Landing gear for one side of a 2.6 kg quadcopter, hinged along the body and folded flat under the belly for carrying.

Interfaces, from the hinge's axis:
- Brackets stand 172.6 mm apart, outside the part. Each holds a 5 mm hinge pin that reaches 10 mm inward.
- Down, it splays 25 degrees outward and must reach the ground 125 mm along its slope. A wall on each bracket stops it 7 to 10 mm down.
- It folds through 115 degrees, round the opposite skid, which is 150 mm long and already folded.
- At the front, a 4 mm pin locks it both down and folded. That pin lies 6.8 mm from the hinge, inboard and 20 degrees below level.
- A compass, 16 x 6 x 3 mm, sits 81 mm down the rear leg, with a 1.2 mm lead from above.

Design landing: twice the weight on this skid alone, 51 N. Grass and gravel, down to -10 °C. 10,000 a year.

A hard landing is better sprung than resisted, so this is one loop of tough, unfilled nylon, moulded as a channel open inboard. It is 172 mm long with 10 mm legs, and the 152 mm inside passes the other skid with 1 mm at each end.

Each leg takes 25.5 N at the foot. The legs are 10 mm deep at the hinge and taper to 7 mm by 70 mm down. With walls of about 1.7 mm, I get some 17 MPa at both ends of the taper, so the whole leg shares the bending.

Only the front is locked, so the loop must carry twist to the rear leg. Diagonal ribs, 1.2 mm thick, brace the channel for that. They stop short at the compass, and a notch through those above it takes the lead.

The runner rises between its ends, so the skid stands on two feet. Slides form the hinge holes and the lock's notch and hole. Both hubs get the same cuts.

The part in build123d (millimetres):

```python
"""Right skid, from the middle of its hinge's axis: +x forward along the hinge, the legs toward -y, the outboard face toward +z."""

import math
from build123d import *

DRAFT = 0.8  # degrees, on bosses and walls
RIB_DRAFT = 0.5
SHUT_OFF = 3  # degrees, on notches where cavity and core meet
RIB = 1.0
SKID_LEG, SKID_SPLAY = 125, 25
RIGHT_SKID_L = 172
SKID_BAR, SKID_RUNNER, SKID_T, SKID_WALL, SKID_DRAFT = 10, 9, 7, 1.7, 1.5
SKID_FOOT, SKID_RAMP, SKID_STEP, SKID_ARCH = 27, 16, 7, 10
SKID_ROOT, SKID_TAPER, SKID_SOLID = 6.5, (12, 70), 11  # the outboard face at the hub, where along the leg it falls, and where the channel begins
SKID_HUB_R = 7
SKID_PIN_D = 5
LEG_BRACES, RUNNER_BRACES, BRACE_T = 12, 20, 1.2  # diagonal ribs in the channel
BRACE_NOTCH = (2, 2.2)  # width and depth, for the compass' lead
PLUNGER_PIN_D = 4
LOCK_R, LOCK_ANGLE, LOCK_PLAY = 6.8, 200, 0.1  # from the hinge to the plunger
SKID_FOLD = 90 + SKID_SPLAY
COMPASS, COMPASS_ALONG = (6, 16, 3), 81  # in the right skid's rear leg, far from the motors' leads


def lean(height, draft=DRAFT):
    return abs(height) * math.tan(math.radians(draft))


def polar(radius, angle):
    return radius * math.cos(math.radians(angle)), radius * math.sin(math.radians(angle))


def both_sides(*places):
    return [(side * x, y) for x, y in places for side in (1, -1)]


def outline(*corners):
    """A sketch through corners (x, y) or (x, y, radius)."""
    area = sum(a[0] * b[1] - b[0] * a[1] for a, b in zip(corners, corners[1:] + corners[:1]))
    with BuildSketch() as flat:
        Polygon(*[corner[:2] for corner in corners[::1 if area > 0 else -1]], align=None)
        for x, y, *radius in corners:
            if radius:
                fillet(flat.vertices().sort_by_distance((x, y, 0))[0], radius[0])
    return flat.sketch


def panel(x0, x1, y0, y1, radius=0):
    return outline(*[(x, y, radius) if radius else (x, y) for x, y in ((x0, y0), (x1, y0), (x1, y1), (x0, y1))])


def centred(length, width, radius=0):
    return panel(-length / 2, length / 2, -width / 2, width / 2, radius)


def prism(flat, root, tip, draft=0):
    """The sketch at height root, drawn in by the draft on its way to height tip."""
    with BuildPart() as solid:
        extrude(flat, amount=abs(tip - root), taper=draft)
        if tip < root:
            mirror(about=Plane.XY, mode=Mode.REPLACE)
    return solid.part.moved(Pos(0, 0, root))


def rib(a, b, root, tip, thickness=RIB, draft=RIB_DRAFT):
    """A drafted rib from a to b in plan, with that thickness at its tip."""
    way = Vector(*b) - Vector(*a)
    flat = centred(way.length, thickness + 2 * lean(tip - root, draft))
    return prism(flat, root, tip, draft).moved(Location(Vector(*a) + way / 2, math.degrees(math.atan2(way.Y, way.X))))


def skid_plan(length, inset=0):
    """Two legs and a runner that rises from each foot to a shallow arch."""
    x, low, top = length / 2 - inset, inset - SKID_LEG, -SKID_SOLID if inset else 0
    inner, high = length / 2 - SKID_BAR + inset, SKID_RUNNER - SKID_LEG - inset
    runner = lambda y, back: [(length / 2 - SKID_FOOT + back, y, 12), (length / 2 - SKID_FOOT - SKID_RAMP + back, y + SKID_STEP, 12)]
    under = [(x, top), (x, low, 6 - inset), *runner(low, 0.2 * inset)]
    over = [*reversed(runner(high, 0.2 * (SKID_RUNNER - inset))), (inner, high, 2 + inset), (inner, top)]
    mirrored = lambda corners: [(-x, *rest) for x, *rest in reversed(corners)]
    return outline(*under, (0, low + SKID_ARCH, 200), *mirrored(under), *mirrored(over), (0, high + SKID_ARCH, 200), *over)


def skid_hub_cuts(length, end):
    """What a slide forms in one hub: the pin hole, the notch in which the plunger locks the leg down, and the hole in which it locks it folded."""
    bore, down = PLUNGER_PIN_D + LOCK_PLAY, LOCK_ANGLE - SKID_SPLAY
    with BuildPart() as cuts:
        with BuildSketch(Plane.YZ.offset(end * (length / 2 - SKID_BAR - 0.5))):
            Circle(SKID_PIN_D / 2 + 0.1)
            with Locations(Location(polar(LOCK_R + 1, 90 - down), 90 - down)):
                SlotCenterToCenter(2, bore)
            with Locations(polar(LOCK_R, 90 - down - SKID_FOLD)):
                Circle(bore / 2)
        extrude(amount=end * (SKID_BAR + 1))
    return cuts.part


def skid_depth(inset=0):
    """All that lies under the outboard face, which rises toward the hubs, where the legs are bent most."""
    root, foot = SKID_ROOT - inset, SKID_T / 2 - inset
    with BuildPart() as room:
        with BuildSketch(Plane.YZ):
            add(outline((1, -SKID_T), (1, root), (-SKID_TAPER[0], root), (-SKID_TAPER[1], foot), (-SKID_LEG - 1, foot), (-SKID_LEG - 1, -SKID_T)))
        extrude(amount=RIGHT_SKID_L, both=True)
    return room.part


def skid_braces(length):
    """The ends of the diagonal ribs, which run from wall to wall down each leg and along the runner."""
    half, leg_swing, runner_swing = length / 2, (SKID_BAR - SKID_WALL) / 2, (SKID_RUNNER - SKID_WALL) / 2
    leg_pitch, runner_pitch = (SKID_LEG - SKID_RUNNER - SKID_SOLID) / LEG_BRACES, (length - 2 * SKID_BAR) / RUNNER_BRACES
    path = [(half - SKID_BAR / 2 + leg_swing * (-1) ** k, -SKID_SOLID - k * leg_pitch) for k in range(LEG_BRACES + 1)]
    for k in range(RUNNER_BRACES // 2 + 1):
        x = half - SKID_BAR - k * runner_pitch
        ramp, arch = SKID_STEP * (half - SKID_FOOT - x) / SKID_RAMP, SKID_ARCH - (SKID_ARCH - SKID_STEP) * x / (half - SKID_FOOT - SKID_RAMP)
        path.append((x, SKID_RUNNER / 2 - SKID_LEG + max(0, min(ramp, arch)) - runner_swing * (-1) ** k))
    return list(zip(both_sides(*path), both_sides(*path[1:])))


length = RIGHT_SKID_L
compass = True

rear_x = (SKID_BAR - length) / 2
with BuildPart() as braces:
    for a, b in skid_braces(length):
        if not (compass and math.dist((rear_x, -COMPASS_ALONG), ((a[0] + b[0]) / 2, (a[1] + b[1]) / 2)) < COMPASS[1] / 2):  # the compass' seat stays free
            add(rib(a, b, SKID_ROOT, -SKID_T / 2, BRACE_T))
    if compass:
        add(rib((rear_x, 0), (rear_x, -COMPASS_ALONG), -SKID_T / 2, BRACE_NOTCH[1] - SKID_T / 2, BRACE_NOTCH[0], SHUT_OFF), mode=Mode.SUBTRACT)
with BuildPart() as pocket:
    add(prism(skid_plan(length, SKID_WALL), -SKID_T / 2, SKID_ROOT, SKID_DRAFT))
    add(skid_depth(SKID_WALL), mode=Mode.INTERSECT)
    add(braces.part, mode=Mode.SUBTRACT)
with BuildPart() as loop:
    for top in (SKID_ROOT, -SKID_T / 2):
        add(prism(skid_plan(length), 0, top, SKID_DRAFT))
    add(skid_depth(), mode=Mode.INTERSECT)
    add(pocket.part, mode=Mode.SUBTRACT)
    for end in (1, -1):
        with BuildSketch(Plane.YZ.offset(end * length / 2)):
            Circle(SKID_HUB_R)
        extrude(amount=-end * SKID_BAR)
        add(skid_hub_cuts(length, end), mode=Mode.SUBTRACT)

result = loop.part
```
